- Fixed point for the screw that tensions a stump grinder's cutter belt.
- Datum: the outer face of an upright 4 mm steel plate.
- The M10 screw stands upright, its axis 12.5 mm off that face. Its head, 16 mm across flats, pulls up against the anchor from below. A nut of the same width, tightened down on the anchor's top, locks the screw.
- The screw draws down a slide that carries the belt's idler. Pull: about 1.2 kN with the belt at rest.
- The idler's inner face turns 33.5 mm off the plate, and at its lowest it passes beside the anchor.
- Chips and dust get in; the screw is turned at every belt adjustment.
- Yearly need: 300.

The pull is small and close to the plate, so a short level bracket is enough: a 10 mm S355 blank, laser-cut, welded on edge to the plate and painted with it.

It is 32 mm wide and stands out 27.5 mm, which leaves 6 mm to the idler's face. The bending is 1,200 N x 12.5 mm = 15 N m; over a section of 32 x 10 mm that is 28 MPa. The two outer corners are rounded by 8 mm.

The screw goes through an 11 mm hole, so with its nut slack it turns freely in the anchor and does its threading in the slide. Its head measures 18.5 mm over the corners and so clears the plate by 3.3 mm as it turns; so does the nut. The fillet welds along the anchor's top and underside run in that gap, so their legs must not exceed 3 mm. Over the full 32 mm, two such welds carry the pull at about 24 MPa.

The part in FreeCAD (millimetres):

```python
"""Draw anchor, as it stands: z is up and y points away from the plate.
The origin is on the screw's axis, at the anchor's underside; the plate's outer face is at y = -12.5."""

import math
import FreeCAD as App
import Part
from FreeCAD import Vector

IDLER_SLIDE_T = 25


def outline(points, corner=0):
    """A face through points; a third number, or else corner, rounds that corner."""
    corners = []
    for before, here, after in zip([points[-1], *points], points, [*points[1:], points[0]]):
        p, size = Vector(*here[:2], 0), here[2] if len(here) > 2 else corner
        a, b = (Vector(*before[:2], 0) - p).normalize(), (Vector(*after[:2], 0) - p).normalize()
        half = a.getAngle(b) / 2
        reach = size / math.tan(half)
        middle = p + (a + b).normalize() * (size / math.sin(half) - size)
        corners.append((p + a * reach, middle, p + b * reach, size))
    edges = []
    for (start, middle, end, size), following in zip(corners, [*corners[1:], corners[0]]):
        if size:
            edges.append(Part.Arc(start, middle, end).toShape())
        if (end - following[0]).Length > 1e-6:
            edges.append(Part.LineSegment(end, following[0]).toShape())
    return Part.Face(Part.Wire(edges))


def holes(points, d, depth):
    return Part.makeCompound([Part.makeCylinder(d / 2, depth, Vector(x, y, 0)) for x, y in points])


p = outline([(-16, -IDLER_SLIDE_T / 2), (16, -IDLER_SLIDE_T / 2), (16, 15, 8), (-16, 15, 8)]).extrude(Vector(0, 0, 10))
p = p.cut(holes([(0, 0)], 11, 10))

result = p
Part.show(result)
```
